- Carries and drives one wheel of an outdoor robot; 200 a year.
- Datum: gearhead face, z outward (mm).
- Gearhead output: 8 mm hexagon, reaching to about z 15.
- Two 6002 bearings (15 × 32 × 9) at z 7–16 and 25–34. The shaft must hold their inner rings apart.
- Lip seal for a 15 mm shaft at z 36–43, pushed on from the wheel side.
- Wheel hub: bore 14 from z 46 to 66, 5 × 5 × 16 key, clamped against the shaft's end by one central M6 screw.
- Torque 5 N m, 10 at peak, at 75 rpm.
- Worst side load: 670 N at z 56, when the robot drops off a kerb onto one wheel.
- Water and grit reach the seal.

Water reaches the seal's track and the fine cracks in its chrome, so the shaft is stainless; 303 also turns and broaches well. It is turned, its hexagon broached and keyway milled, the seal's track hard-chromed, and track and seats ground.

The chrome is there for its hardness, some 65 HRC: bare 303 has some 20 and can't be hardened by heat, while a lip seal in grit needs about 55, or the grit wears a groove under the lip and lets water past. The track, z 35 to 43.5, is turned to 14.87 mm, hard-chromed with all else masked, and plunge-ground to 14.97 mm, which leaves 0.05 mm of chrome. The chrome's edge at the cone is polished smooth, so that it doesn't nick the lip when the seal is pushed on.

Bending is worst at the outer bearing: 670 N × 26.5 mm on 15 mm gives 54 MPa. A 19 mm collar, 9 mm long, parts the inner rings.

The hexagon socket is 12 mm deep, with an 8 mm pilot bore running 3 mm further to free the broach. About 2.8 mm of wall stays at its corners.

The hub seat is 14 mm, a step below the seal's 15 mm track, with a cone between. That leaves room for a thin fitting sleeve, which guards the seal from the keyway's edges; the cone then leads it up onto the track.

The M6 thread is 14 mm deep and runs under the keyway, which is 3 mm deep. Only 1 mm of steel parts them; that is the price of one central screw on so short a seat.

The part in build123d (millimetres):

```python
"""Wheel shaft."""

from build123d import *

WHEEL_UNIT = dict(shaft=15, bearing=32, width=9, ring=20.4, span=18, seal=26, clip=1.2, groove=33.7, barrel=39, flange=82, thick=8,  # 6002-2RS, DIN 472, DIN 3760
                  gear_pcd=46, gear_screw=3, mount_pcd=70, gear=52, gear_l=28, motor=52, motor_l=21, brake_l=11, ratio=40)
BEARING_Z = 7
SHAFT_Z = 4
HEX = 8
HEX_DEEP = 12
SEAL_W, SEAL_RIB, SEAL_LEAD, SEAL_CONE = 7, 2, 1, 2.5  # the cone starts at the hub seat, 1 under the seal's track; DIN 3760 asks for 2, but the fitting sleeve has spread the lip by then
PRESS = 0.01
SLIP = 0.03
KEY = 5
KEY_L = 16
KEY_DEEP = 3
WHEEL_SHAFT_END = 66
HUB_BORE = 14
WHEEL_KEY_Z = WHEEL_SHAFT_END - 2 - KEY_L / 2
HEX_PILOT = 8
HEX_PILOT_DEEP = 15
END_THREAD = 14
END_HOLE = 18
HUB_DEEP = 20
LOW = (Align.CENTER, Align.CENTER, Align.MIN)
CUT = Mode.SUBTRACT


def rod(d, low, high, at=((0, 0),), mode=Mode.ADD):
    with Locations(*[(x, y, low) for x, y in at]):
        Cylinder(d / 2, high - low, align=LOW, mode=mode)


def bore(d, low, high, at=((0, 0),)):
    rod(d, low, high, at, CUT)


def outline(points, plane=Plane.XZ):
    """A closed sketch through points; a third number rounds that corner."""
    with BuildSketch(plane) as sketch:
        with BuildLine():
            Polyline(*[p[:2] for p in points], close=True)
        make_face()
        for x, y, radius in (p for p in points if len(p) > 2):
            fillet(sketch.vertices().sort_by_distance((x, y, 0))[0], radius)
    return sketch.sketch


def seats(unit):
    """Where the outer bearing begins and ends, and the length of the housing round bearings and seal."""
    outer = BEARING_Z + unit["span"]
    return outer, outer + unit["width"], outer + unit["width"] + SEAL_RIB + SEAL_W + SEAL_LEAD


def shaft_profile(unit, end):
    """From the motor's end over the collar between the bearings, then on through end."""
    r, collar, first, (second, last, _) = (unit["shaft"] + PRESS) / 2, unit["ring"] / 2 - 0.7, BEARING_Z + unit["width"], seats(unit)
    return [(r - 0.4, SHAFT_Z), (r, SHAFT_Z + 1), (r, first), (collar, first), (collar, second), (r, second), (r, last), (end[0][0], last + 1), *end]


def wheel_shaft_profile():
    """The seal's track is drawn at its finished size, over 0.05 of hard chrome."""
    r, end, track = (WHEEL_UNIT["shaft"] - SLIP) / 2, (HUB_BORE - SLIP) / 2, WHEEL_SHAFT_END - HUB_DEEP - SEAL_CONE
    return shaft_profile(WHEEL_UNIT, [(r, track), (end, track + SEAL_CONE - 0.5), (end, WHEEL_SHAFT_END - 1.5), (end - 0.6, WHEEL_SHAFT_END)])


def make_shaft(profile, key_z, key_d):
    with BuildPart() as shaft:
        revolve(outline([(0, profile[0][1]), *profile, (0, profile[-1][1])]), Axis.Z)
        bore(HEX_PILOT, SHAFT_Z, SHAFT_Z + HEX_PILOT_DEEP)
        with BuildSketch(Plane.XY.offset(SHAFT_Z)):
            RegularPolygon(HEX / 2 + 0.03, 6, major_radius=False)
        extrude(amount=HEX_DEEP, mode=CUT)
        with BuildSketch(Plane.YZ.offset(key_d / 2 - KEY_DEEP)):
            with Locations((0, key_z)):
                SlotOverall(KEY_L, KEY, rotation=90)
        extrude(amount=KEY, mode=CUT)
    return shaft.part


with BuildPart() as shaft:
    add(make_shaft(wheel_shaft_profile(), WHEEL_KEY_Z, HUB_BORE))
    bore(6, WHEEL_SHAFT_END - END_THREAD, WHEEL_SHAFT_END)
    bore(5, WHEEL_SHAFT_END - END_HOLE, WHEEL_SHAFT_END)

result = shaft.part
```
